This is the rear part of a stretchable sensing layer on the back of a left hand. Eighteen liquid-metal leads, 0.4 mm wide, will be printed on it. Datum: the wrist's middle, u toward the fingers, v toward the little finger, height square to both. This frame looks down on the layer: from the hand's own axes it is rolled 35 degrees toward the thumb about the forearm's line, then tipped 15 degrees down toward the fingers.

- The height of its underside comes as a table, for example 28.6 mm at (-14.6, -5.1), 47.8 at (37, 4) and 35.1 at (37, 22).
- A flat cable, 19 x 0.3 mm, enters from behind and ends at u -13.5. About 30 mm of it must be held, and the leads run straight onto its top face.
- Three anchor pads, 6 x 7 x 1 mm, sit at (35, 4), (35, 20.5) and (10, -4.5), standing 0.7 mm out of the underside.
- The layer runs on without a seam into the fingers at u 47.5 and the thumb at v -12.

It must give with the skin at a pull of a few newtons. Ten a year.

To give with the skin, the coat is very soft silicone, Shore 00-30, which needs only 69 kPa to double its length. It is cast between a core shaped like the back of the hand and a closed cavity, in one pour with the finger and thumb parts, so no seam crosses the leads.

It is 1.0 mm thick. The pads sink 0.3 mm into its underside, which leaves 0.7 mm over them. From above, the cable lies in a recess of its own 0.3 mm thickness, again over 0.7 mm. Cable and coat are thus flush, and the metal can be printed on one level with no step to break a line.

The tail reaches back to u -44, so 30 mm of cable lies embedded. This length is primed before the pour, as silicone doesn't bond to bare cable film. The tail is 26 mm wide in the plan, which leaves silicone along both edges of the cable.

The part in CadQuery (millimetres):

```python
"""Sensor base, hand. A zone of the white coat."""

import math
import cadquery as cq

PATCH_R = 1
BASE_T = 1.0
PAD, PAD_T, PAD_SUNK = (6, 7), 0.7, 0.3  # thick zones at the anchors: their size, how far they stand out of the base and lie in it
CABLE_T = 0.3
TAIL_U = -44
CONTACT_U = -13.5
FAR_EDGE = [((-12, 20.5), 60), ((17, 25.5), 60), ((33, 26.5), 40)]  # of the hand panel: corners and their radii
WRIST_CORNER, TAIL_CORNER = (-3.6, -10), ((TAIL_U, -7.6), 1)  # of its near edge
CABLE_PLAN = [  # the cable's outline in the plan; it runs on behind the tail
    (-62.5, -1.1), (-58.6, -0.7), (-55.5, -0.2), (-52.2, 0.3), (-49.8, 0.5), (-47.3, 0.6), (-43.6, 0.1), (-36.5, -1.2), (-30.2, -1.7), (CONTACT_U, -0.8),
    (CONTACT_U, 16.1), (-30.7, 14.8), (-36.8, 14.9), (-43.7, 15.8), (-47.3, 16), (-49.7, 15.8), (-52, 15.3), (-55, 14.3), (-57.1, 13.9), (-61.1, 13.4),
]
ROOT_ANCHOR_U = 35
STRIPS = {"middle": [(44, 23), (64, 28)], "index": [(44, 3), (66, 8.7)]}  # where the finger strips leave the hand
HALF = {"middle": 6, "index": 5.8, "strut": 2.7}
STRIP_EDGES = {"middle": 63, "index": 52}  # u where a strip's outer edge begins
STRUTS, STRUT_FEET = ([(13.5, -11.5), (32.5, -31.3)], [(40.5, -9.5), (58.5, -35.3)]), (-30.7, -32.4, -36.6, -38)  # v where their sides end
CROTCH_EDGE, HEEL = [((42.5, -6.5), 2.5), ((46.2, -13), 10)], ((7.4, -25.5), (-1.8, -35))
WINDOW_R, WRIST_R, HEEL_R = (1.5, 4), 2.5, 1.5  # the inside corners
TAIL_V = 18.5
ROOT_U, WEB_V = 47.5, -12
ZONE = [(-70, WEB_V), (ROOT_U, WEB_V), (ROOT_U, 40), (-70, 40)]
ANCHORS = {"index root": (ROOT_ANCHOR_U, 4), "middle root": (ROOT_ANCHOR_U, 20.5), "strut root": (10, -4.5)}  # u, v of the pads
PRISM_H = 100  # beyond the highest point of the layer
DRAPE = [  # u, v, height of the base's underside
    (-63.4, -2.1, 21.4), (-63.1, 5.1, 15.2), (-62.9, 12.4, 8.9), (-60.5, -1.6, 22.1), (-60.2, 5.6, 15.9), (-60, 12.8, 9.7), (-57.6, -1.1, 22.8),
    (-57.4, 6.1, 16.5), (-57.1, 13.3, 10.3), (-54.3, -0.4, 23.8), (-54.1, 6.9, 17.7), (-53.9, 14.2, 11.6), (-50.1, 0.5, 25.1), (-50.1, 8.2, 19.5),
    (-50, 15.8, 13.8), (-45.1, 6.5, 21.5), (-45.1, 16.3, 14.6), (-44.8, -3.9, 27.6), (-38.7, 6.2, 21), (-38.7, 15.9, 14), (-38.1, -4.9, 26.1),
    (-32.5, 9.5, 18.8), (-32.5, 16.8, 13.6), (-32.3, 2.2, 23.2), (-31.6, -6, 25.4), (-26.6, 10.3, 19.9), (-26.6, 17.6, 14.7), (-26.4, 2.9, 24.1),
    (-25.6, -5.5, 26.2), (-14.6, -5.1, 28.6), (-14.6, 3.4, 27.2), (-14, 11.1, 23.4), (-13, 19.4, 17.9), (0, -34, 14.6), (1, -22, 25.2),
    (3, -9, 32.1), (4, 6, 32.2), (4, 22, 22.5), (11, -4, 37.3), (13, -35, 16), (13, -27, 22.8), (15, -31.4, 20.5),
    (18, -17, 34.6), (18, -7, 40.1), (19, 8, 38.4), (19, 24, 26), (25, -24, 32.2), (26, -38, 20.9), (26, -30, 27.4),
    (29, -3, 46.1), (29, 4, 44.7), (29, 15, 38.2), (29, 22, 31.7), (30, -35.3, 25.4), (33, -8, 46.6), (37, -3, 49.2),
    (37, 4, 47.8), (37, 15, 41.4), (37, 22, 35.1), (39, -41, 25.6), (39, -33, 31.2), (44, -9, 49.4), (45, -38.7, 28.7),
    (45, 2.5, 49.3), (45, 22, 37.6), (46, 13, 43.8), (47, 29, 33.3), (50, -22, 42.6), (52, -44, 25.8), (52, -36, 31.3),
    (55, -1, 52.5), (55, 9, 47.7), (59.5, -45.5, 27), (60.9, -38.5, 30.6), (63, 23, 40.6), (63, 28, 37.5), (63, 33, 34.6),
    (65, 3, 51.4), (65, 8.5, 48.5), (65, 14, 45.8), (66.4, -46.7, 26.6), (67.8, -39.7, 30.2), (78, 2, 51.4), (78, 13, 45.5),
    (78, 23, 40.1), (78, 33, 34.4), (82, -51, 21.5), (82, -43, 27.7), (88.4, 0.4, 52.4), (88.8, 30, 35.3), (88.9, 23.3, 39.8),
    (89.4, 6.8, 47.8), (90.1, -50.3, 19.3), (92, -44.3, 24.2), (95.3, -0.5, 52.9), (95.8, 30, 35.1), (95.9, 23.4, 39.6), (96.4, 5.9, 48.2),
    (96.7, -50.2, 16.7), (98.5, -44.2, 21.6), (107, -6, 53.2), (107, 5, 46.7), (113, 21, 36.7), (113, 31, 30.4), (116.9, -6.3, 48),
    (117.2, 0.3, 43.5), (122.8, -8.6, 45), (123, 26.2, 26.1), (123.1, -2, 40.5), (124, 19.6, 30.5), (128.2, 24.2, 21.9), (129.2, 17.6, 26.3),
]


def beside(line, offset):
    """A straight line moved to its left."""
    a, b = (cq.Vector(*p) for p in line)
    along = (b - a).normalized()
    left = cq.Vector(-along.y, along.x) * offset
    return a + left, b + left


def crossing(a, b, c, d):
    """Where the line from a to b meets the line from c to d."""
    return a + (b - a) * ((c - a).cross(d - c).z / (b - a).cross(d - c).z)


def strip_side(digit, hand):
    u = STRIP_EDGES[digit]
    return crossing(*beside(STRIPS[digit], hand * HALF[digit]), cq.Vector(u, 0), cq.Vector(u, 1))


def strut_side(strut, hand, v):
    return crossing(*beside(STRUTS[strut], hand * HALF["strut"]), cq.Vector(0, v), cq.Vector(1, v))


def rounded(corners):
    """A prism through corners (point, radius); a radius shrinks where its sides are short."""
    points = [p if isinstance(p, cq.Vector) else cq.Vector(*p) for p, _ in corners]
    arcs = []
    for k, (_, radius) in enumerate(corners):
        come, go = points[k] - points[k - 1], points[(k + 1) % len(points)] - points[k]
        cut = min(radius * math.tan(come.getAngle(go) / 2), 0.45 * come.Length, 0.45 * go.Length)
        arcs.append((points[k] - come.normalized() * cut, points[k] + go.normalized() * cut))
    outline = cq.Workplane("XY").moveTo(arcs[-1][1].x, arcs[-1][1].y)
    for start, end in arcs:
        outline = outline.lineTo(start.x, start.y).tangentArcPoint((end.x, end.y), relative=False)
    return outline.close().extrude(PRISM_H)


def drape_weights():
    """Weights of the smoothest sheet through DRAPE."""
    rows = [[*(math.dist(p[:2], q[:2]) ** 3 for q in DRAPE), 1, *p] for p in DRAPE]
    rows += [[*((1, *p)[k] for p in DRAPE), 0, 0, 0, 0] for k in range(3)]
    for k in range(len(rows)):
        rows[k:] = sorted(rows[k:], key=lambda row: -abs(row[k]))
        pivot = [a / rows[k][k] for a in rows[k]]
        rows = [pivot if i == k else [a - row[k] * b for a, b in zip(row, pivot)] for i, row in enumerate(rows)]
    return [row[-1] for row in rows]


WEIGHTS = drape_weights()


def draped(u, v):
    """The tangent plane of the layer's underside at a point of its plan."""
    *weights, level, rise_u, rise_v = WEIGHTS
    height = level + rise_u * u + rise_v * v
    for weight, (a, b, _) in zip(weights, DRAPE):
        r = math.hypot(u - a, v - b)
        height, rise_u, rise_v = height + weight * r ** 3, rise_u + 3 * weight * r * (u - a), rise_v + 3 * weight * r * (v - b)
    return cq.Plane(origin=(u, v, height), xDir=(1, 0, rise_u), normal=(-rise_u, -rise_v, 1))


# tangent planes over the hand and its cable
SHEET = [[draped(u, v) for v in range(-20, 41, 3)] for u in range(-70, 58, 3)]


def below(depth):
    """All that lies under the layer's underside raised by depth."""
    grid = [[plane.origin + plane.zDir * depth for plane in row] for row in SHEET]
    return cq.Solid.extrudeLinear(cq.Face.makeSplineApprox(grid, tol=0.01, minDeg=3), cq.Vector(0, 0, -150))


def make_thick_zone(name):
    """Laid in the core's pockets first; the base is cured over it."""
    return (
        cq.Workplane(draped(*ANCHORS[name]))
        .workplane(offset=-PAD_T)
        .placeSketch(cq.Sketch().rect(*PAD).vertices().fillet(PATCH_R))
        .extrude(PAD_T + PAD_SUNK)
    )


# Hand panel with its tail, cut off where the finger strips and the thumb's struts begin
rim = [
    ((TAIL_U, TAIL_V), 1), *FAR_EDGE, (strip_side("middle", 1), 1), (strip_side("index", -1), 1),
    *CROTCH_EDGE, (strut_side(1, 1, STRUT_FEET[3]), 1), (HEEL[1], 1.5), (WRIST_CORNER, WRIST_R), TAIL_CORNER,
]
triangle = [((5.6, -9.6), 1.5), (strut_side(0, -1, -10), 3), (strut_side(0, -1, STRUT_FEET[0]), 0.7), (HEEL[0], HEEL_R)]
window = [
    (strut_side(0, 1, -9), WINDOW_R[0]), (strut_side(1, -1, -8), WINDOW_R[1]),
    (strut_side(1, -1, STRUT_FEET[2]), 0.8), (strut_side(0, 1, STRUT_FEET[1]), 3),
]
plan = (
    rounded(rim)
    .intersect(cq.Workplane("XY").polyline(ZONE).close().extrude(PRISM_H))
    .cut(rounded(triangle))
    .cut(rounded(window))
)

base = plan.intersect(below(BASE_T)).cut(below(0))
for name in ANCHORS:
    base = base.cut(make_thick_zone(name))

# the cable's seat, sunk in the top of the tail's base
seat = cq.Workplane("XY").polyline(CABLE_PLAN).close().extrude(PRISM_H).cut(below(BASE_T - CABLE_T))
base = base.cut(seat)

result = base
```
